Four small wheels carry a 220 g toy robot across hard floors, so we need 400,000 a year. Each joins a rubber tyre to a driven axle.

Measure from the wheel's inner face, outward. The axle is 2 mm knurled steel and must end at 4.5 mm. It is backed by an anvil while the wheel goes on. The drive housing's boss comes within 0.4 mm of the inner face, and the opening for the tyre in the foot's sole ends at 5.3 mm. Higher up, at the hub, there is room out to 9 mm.

The tyre is 22 mm outside and 4.5 wide. Its bore is 16.5 mm with two flats 14.2 apart, opened out to 18.6 mm for 1 mm at each side.

With the wheel held by hand, the stalled motor twists the axle with 118 mN m. Neither the axle nor the tyre should turn in the wheel.

I size the tyre's bed 3 % over its bore: 17 mm in diameter with flats 14.6 mm apart. The stretch holds the tyre, the flats drive it, and an 18.2 mm flange at each side keeps it from walking off.

The axle bore is 1.96 mm, a 0.04 mm press. Of the bore's 4.5 mm, its lead-in takes 0.25 mm and the chamfer on the axle's end 0.3 mm, which leaves 3.95 mm of grip. At 118 mN m this must carry 118 / (π x 2 x 3.95 x 1) = 4.8 MPa at the surface, which the knurl bites into. The bore is blind: a 0.9 mm floor meets the axle's end and sets the wheel's position without a gauge.

Acetal is tough enough for the press fit and moulds accurately. An annular pocket from the inner face leaves a 4.8 mm hub, a 1.3 mm web and a rim 1.1 mm thick at the flats. The flanges trap the bed, so two slides form it.

CAD program (CadQuery, mm):

```python
"""Wheel."""

import math
import cadquery as cq

RIB_DRAFT = 0.7  # bosses and ribs
GRIP = 0.04  # press fits are this much tight
RIM_D = 17
TYRE_W = 4.5
RIM_FLATS, FLANGE_D, FLANGE_W = 14.6, 18.2, 1
AXLE_D = 2
PRESS_FLOOR = 0.9


def tan(degrees):
    return math.tan(math.radians(degrees))


def turned(profile):
    """A solid of revolution from (radius, length) points."""
    return cq.Workplane("XZ").polyline(profile).close().revolve(360, (0, 0), (0, 1))


def tyre_seat(scale, z0, z1):
    """The rim's bed, with two flats that drive the tyre."""
    bed = cq.Workplane("XY", origin=(0, 0, z0))
    flats = bed.rect(RIM_FLATS * scale, 2 * RIM_D).extrude(z1 - z0)
    return bed.circle(RIM_D * scale / 2).extrude(z1 - z0).intersect(flats)


def make_wheel():
    """z = 0 is its inner face; the tyre is stretched on between the two flanges."""
    r, w = RIM_FLATS / 2 - 1.1, TYRE_W
    flange = cq.Workplane("XY").circle(FLANGE_D / 2).extrude(FLANGE_W)
    wheel = tyre_seat(1, 0, w).union(flange).union(flange.translate((0, 0, w - FLANGE_W)))

    # pocket around the hub
    low, floor = -0.1, w - 1.3
    hub_low, hub_floor = (4.8 / 2 + (z + 1) * tan(RIB_DRAFT) for z in (low, floor))
    wheel = wheel.cut(turned([(hub_low, low), (r, low), (r - 0.1, floor), (hub_floor, floor)]))

    # boss that closes the axle's bore
    top = w + PRESS_FLOOR
    wheel = wheel.union(turned([(0, w), (4.4 / 2 + PRESS_FLOOR * tan(10), w), (4.4 / 2, top), (0, top)]))

    # press fit for the axle, with a lead-in at its mouth
    bore_r = (AXLE_D - GRIP) / 2
    return wheel.cut(turned([(0, -0.05), (bore_r + 0.3, -0.05), (bore_r, 0.25), (bore_r, w), (0, w)]))


result = make_wheel()
```
